- Holds two upright control spools and a solenoid on the side of a bulldozer's pump; 400 a year.
- Datum: middle of the pump's vertical pad. Heights are from there, distances outward.
- Pad: 4 mm ports for delivery at -12 mm, control piston at 0 and drain at 18 mm; four M6 threads on a 33 mm square.
- Main spool: 8 mm, 18.5 mm out, its head resting at 26 mm.
- Cut-off spool: 4.5 mm, 47 mm out, its collar resting at 18 mm. It meets a passage from the main spool at 9 mm.
- Solenoid: M20 x 1, seated at 61 mm above the main spool, over a 12 mm pilot seat. It drains at 51.5 mm.
- Spring plug: M18 x 1, at 61 mm above the cut-off spool. The 16.8 mm spring seat below it may go no lower than 46.8 mm.
- M10 x 1 gauge ports to both spring rooms.
- 280 bar; mud and washing.
- Room: 90 mm outward.

The body needs honed bores for steel spools and an outside with ears and a wide head. Grey iron does both, and at 400 a year it is sand-cast. I cast it solid, because every passage can be drilled straight.

Apart from the gauge drillings there are five cross passages, and all start at the pad. Three are the ports, each with a 9 mm O-ring seat. The other two, between the spools and from the solenoid's drain, are plugged there.

The spools stand 28.5 mm apart, which leaves 9.5 mm between the two large threads. Round the 12 mm room over the main spool the wall is at least 6.5 mm. At 280 bar that gives 28 x (12.5² + 6²) / (12.5² - 6²) = 45 MPa, before the effect of cross holes.

Pressure in two O-ring seats pushes the body off its pad with 2 x 63.6 mm² x 28 MPa = 3.6 kN, or 0.9 kN for each M6 screw.

Below the M18 thread, a step at 46.8 mm stops the spring seat.

CAD program (build123d, mm):

```python
"""Valve body."""

import math
from collections import namedtuple
from build123d import *

UP = (Align.CENTER, Align.CENTER, Align.MIN)
DOWN = (Align.CENTER, Align.CENTER, Align.MAX)
FORE = (1, 0, 0)
AFT = (-1, 0, 0)
BELOW = (0, 0, -1)
NEAR = (0, -1, 0)
FAR = (0, 1, 0)
Holes = namedtuple("Holes", "places way d depth pitch", defaults=[None])  # with a pitch they are tapped
DRAFT = 1.5
STOCK = 3
INNER_Y, OUTER_Y, VALVE_R, VALVE_Z, VALVE_HEAD, GAUGE_Z, GAUGE_BOSS_D = -18.5, -47, 12.5, (-24, 61), (40, 33), 41, 18
BOLT_STEP = 16.5
EAR_SEAT = 11.5
EARS = [(BOLT_STEP, 9.5, 23), (-BOLT_STEP, 8.5, 8)]  # x, radius and height of each pair
SOLENOID_THREAD = (20, 1)
PLUG_THREAD = (18, 1)
GAUGE_THREAD = (10, 1)
P_Z, A_Z, LINK_Z, T_Z, RETURN_Z = -12, 0, 9, 18, 51.5  # delivery, control piston, between the spools, drain, pilot drain
WAY_D = 4
PAD_RING_SEAT = (9, 1.15)
SPOOL_END_Z = -15
ADJUSTER_Z = 50
TUBE_RING_SEAT = (25, 1.55)
MAIN_D = 8
MAIN_FLOOR_Z = 26
CUT_OFF_D = 4.5
WAY_BEYOND = 3
SPRING_ROOM_D = 16
SEAT_T = 2
ADJUST_IN = 1.2
PILOT_SEAT_D = 12
PILOT_LEAD_IN = 12.6
PILOT_FLOOR_Z, THREAD_END_Z = 49, 51.5  # the solenoid's drained cavity stays clear of the gauge port, which is under pressure
VALVE_TOP = VALVE_Z[1]
VALVE_BOLTS = [(x, -height, z) for x, _, height in EARS for z in (BOLT_STEP, -BOLT_STEP)]
GAUGES = [(VALVE_HEAD[0] / 2, y, GAUGE_Z) for y in (INNER_Y, OUTER_Y)]


def drill(places, way, d, depth, pitch=None):
    """Cuts holes from the part being built; under a thread the tap drill goes three pitches further."""
    with Locations(*[Plane(p, z_dir=way) for p in places]):
        Cylinder(d / 2, depth, align=UP, mode=Mode.SUBTRACT)
        if pitch:
            Cylinder((d - pitch) / 2, depth + 3 * pitch, align=UP, mode=Mode.SUBTRACT)


def valve_block(height, ends, reach):
    """A block that stands on the pad and is drafted toward +x or -x, as far as reach."""
    with BuildPart() as block:
        with BuildSketch(Plane.YZ):
            Polygon((STOCK, ends[0]), (STOCK, ends[1]), (-height, ends[1]), (-height, ends[0]), align=None)
        extrude(amount=abs(reach), dir=(reach, 0, 0), taper=DRAFT)
    return block.part


def valve_casting():
    """With stock on the pad, the top, the ears and the gauge ports."""
    top, half = VALVE_TOP + STOCK, VALVE_HEAD[0] / 2
    with BuildPart() as casting:
        with BuildSketch(Plane.XY.offset(VALVE_Z[0])):
            with Locations((0, (INNER_Y + OUTER_Y) / 2)):
                SlotCenterToCenter(INNER_Y - OUTER_Y, 2 * VALVE_R, rotation=90)
        extrude(amount=top - VALVE_Z[0])
        fillet(casting.edges().group_by(Axis.Z)[0], 5)
        for x, radius, height in EARS:
            with BuildPart():
                with BuildSketch(Plane.XZ.offset(-STOCK)) as foot:
                    with Locations((x / 2, 0)):
                        Rectangle(BOLT_STEP, 2 * (BOLT_STEP + radius))
                    with Locations((x, BOLT_STEP), (x, -BOLT_STEP)):
                        Circle(radius)
                    fillet(foot.vertices().filter_by_position(Axis.Y, -BOLT_STEP, BOLT_STEP), 4)
                extrude(amount=-OUTER_Y)
                add(valve_block(height + 2, (-BOLT_STEP - radius + 0.1, BOLT_STEP + radius - 0.1), 2 * x), mode=Mode.INTERSECT)
        for reach in (half + 2, -half):
            with BuildPart() as head:
                add(valve_block(VALVE_HEAD[1], (GAUGE_Z - GAUGE_BOSS_D / 2 - 1, top), reach))
                fillet(head.edges().group_by(Axis.X)[-1 if reach > 0 else 0].sort_by(Axis.Y)[0], 6)
        with Locations(Plane((0, OUTER_Y, GAUGE_Z), z_dir=FORE)):
            Cone(GAUGE_BOSS_D / 2 + 0.6, GAUGE_BOSS_D / 2, half + 2, align=UP)
    return casting.part


def valve_bore(y, d, floor, pitch=None, top=VALVE_TOP):
    return Holes([(0, y, top)], BELOW, d, top - floor, pitch)


SPOOL_BORES = [valve_bore(INNER_Y, MAIN_D, SPOOL_END_Z, top=MAIN_FLOOR_Z), valve_bore(OUTER_Y, CUT_OFF_D, SPOOL_END_Z, top=T_Z)]
PILOT_ROOM, SPRING_ROOM = valve_bore(INNER_Y, PILOT_SEAT_D, MAIN_FLOOR_Z), valve_bore(OUTER_Y, SPRING_ROOM_D, T_Z)
VALVE_PORTS = [valve_bore(y, d, THREAD_END_Z, pitch) for y, (d, pitch) in ((INNER_Y, SOLENOID_THREAD), (OUTER_Y, PLUG_THREAD))]
PORT_FLOORS = [port._replace(d=port.d - port.pitch, depth=VALVE_TOP - z, pitch=None) for port, z in zip(VALVE_PORTS, (PILOT_FLOOR_Z, ADJUSTER_Z - SEAT_T - ADJUST_IN))]
VALVE_WAYS = [
    Holes([(0, 0, z) for z in (P_Z, T_Z, RETURN_Z)], NEAR, WAY_D, -OUTER_Y),
    Holes([(0, 0, A_Z)], NEAR, WAY_D, MAIN_D / 2 + WAY_BEYOND - INNER_Y), Holes([(0, 0, LINK_Z)], NEAR, WAY_D, CUT_OFF_D / 2 + WAY_BEYOND - OUTER_Y),
]
RING_SEATS = Holes([(0, 0, z) for z in (P_Z, A_Z, T_Z)], NEAR, *PAD_RING_SEAT)
TUBE_SEAT = valve_bore(INNER_Y, TUBE_RING_SEAT[0], VALVE_TOP - TUBE_RING_SEAT[1])
GAUGE_PORTS, GAUGE_WAYS = Holes(GAUGES, AFT, GAUGE_THREAD[0], 9.5, GAUGE_THREAD[1]), Holes(GAUGES, AFT, 3, VALVE_HEAD[0] / 2)

with BuildPart() as body:
    add(valve_casting())
    split(bisect_by=Plane.XZ)
    split(bisect_by=Plane.XY.offset(VALVE_TOP), keep=Keep.BOTTOM)
    with Locations((VALVE_HEAD[0] / 2, 0, GAUGE_Z - GAUGE_BOSS_D / 2 - 2)):
        Box(STOCK, -2 * OUTER_Y, VALVE_TOP, align=(Align.MIN, Align.MAX, Align.MIN), mode=Mode.SUBTRACT)
    for holes in (*SPOOL_BORES, PILOT_ROOM, SPRING_ROOM, *PORT_FLOORS, *VALVE_WAYS, RING_SEATS, TUBE_SEAT, GAUGE_PORTS, GAUGE_WAYS):
        drill(*holes)
    for port in VALVE_PORTS:
        drill(port.places, port.way, port.d, port.depth)
    with Locations((0, INNER_Y, PILOT_FLOOR_Z)):
        Cone(0, PILOT_LEAD_IN / 2, PILOT_LEAD_IN / 2 * math.tan(math.radians(60)), align=DOWN, mode=Mode.SUBTRACT)
    drill(VALVE_BOLTS, FAR, 6.6, -OUTER_Y)
    drill(VALVE_BOLTS, NEAR, EAR_SEAT, VALVE_R - OUTER_Y)

result = body.part
```
